A free-standing cabinet needs a rear panel that keeps its carcass square and, where children come, ties it to the wall. It lies in a rebate 9 mm deep whose opening is 1,076 mm wide and 884 mm high. From the centre of that opening, the frame has 2.1 mm pilots at heights ±436 (0, ±240 and ±480 mm across), and at heights 0 and ±270 (0 and ±532 mm across). With a 25 kg child on an open door, the wall fixing sees about 55 N in all if it sits 300 mm above centre. The panel's rear face touches the wall, so nothing may stand out from it; 200 a year, in rooms that are damp in summer.

A thin sheet screwed all round stops the frame from leaning into a parallelogram, which loose shelves can't do. I choose 9 mm plywood because it fills the rebate flush and keeps its size in damp rooms. It is routed to 1,075 × 883 mm, so there is 1 mm of play each way to drop it in.

Nineteen 3.2 mm holes match the pilots: ten along the top and bottom, nine on the uprights. They are countersunk from the rear so that the heads stay clear of the wall.

Two plain 5.5 mm holes for the wall screws sit 300 mm above centre and 495 mm to each side, close to the outer uprights, where the sheet bends least. Each takes about 27 N. The owner picks screws and washers to suit the wall.

CAD program (FreeCAD, mm):

```python
"""Back."""

import FreeCAD as App
import Part
from FreeCAD import Vector

HANDS = -1, 1
WIDTH = 1090
HEIGHT = 1270
BASE_H = 372
PANEL = 19
BACK_T, REBATE = 9, 12
INNER_H = HEIGHT - BASE_H - 2 * PANEL
BAY = (WIDTH - 3 * PANEL) / 2
SIDE_X = BAY + PANEL
BACK_W, BACK_H = WIDTH - 2 * (PANEL - REBATE) - 1, INNER_H + 2 * REBATE - 1
SCREW_D = 3
CLEAR = 3.2
BACK_SCREW_X, BACK_SCREW_Z = (-480, -240, 0, 240, 480), (-270, 0, 270)
BACK_SCREWS = [(x, s * (INNER_H + REBATE) / 2) for s in HANDS for x in BACK_SCREW_X]
BACK_SCREWS += [(s * (SIDE_X - (PANEL - REBATE) / 2), z) for s in (-1, 0, 1) for z in BACK_SCREW_Z]
WALL_HOLES = [(s * 495, 300) for s in HANDS]  # in the back, where the owner screws it to the wall against tipping
BASE_CLEAR = 5.5

down = Vector(0, 0, -1)
panel = Part.makeBox(BACK_W, BACK_H, BACK_T, Vector(-BACK_W / 2, -BACK_H / 2, -BACK_T))
holes = []
for x, y in BACK_SCREWS:
    holes.append(Part.makeCylinder(CLEAR / 2, BACK_T, Vector(x, y, 0), down))
    holes.append(Part.makeCone(SCREW_D, 0, SCREW_D, Vector(x, y, 0), down))
for x, y in WALL_HOLES:
    holes.append(Part.makeCylinder(BASE_CLEAR / 2, BACK_T, Vector(x, y, 0), down))

result = panel.cut(holes).removeSplitter()
Part.show(result)
```
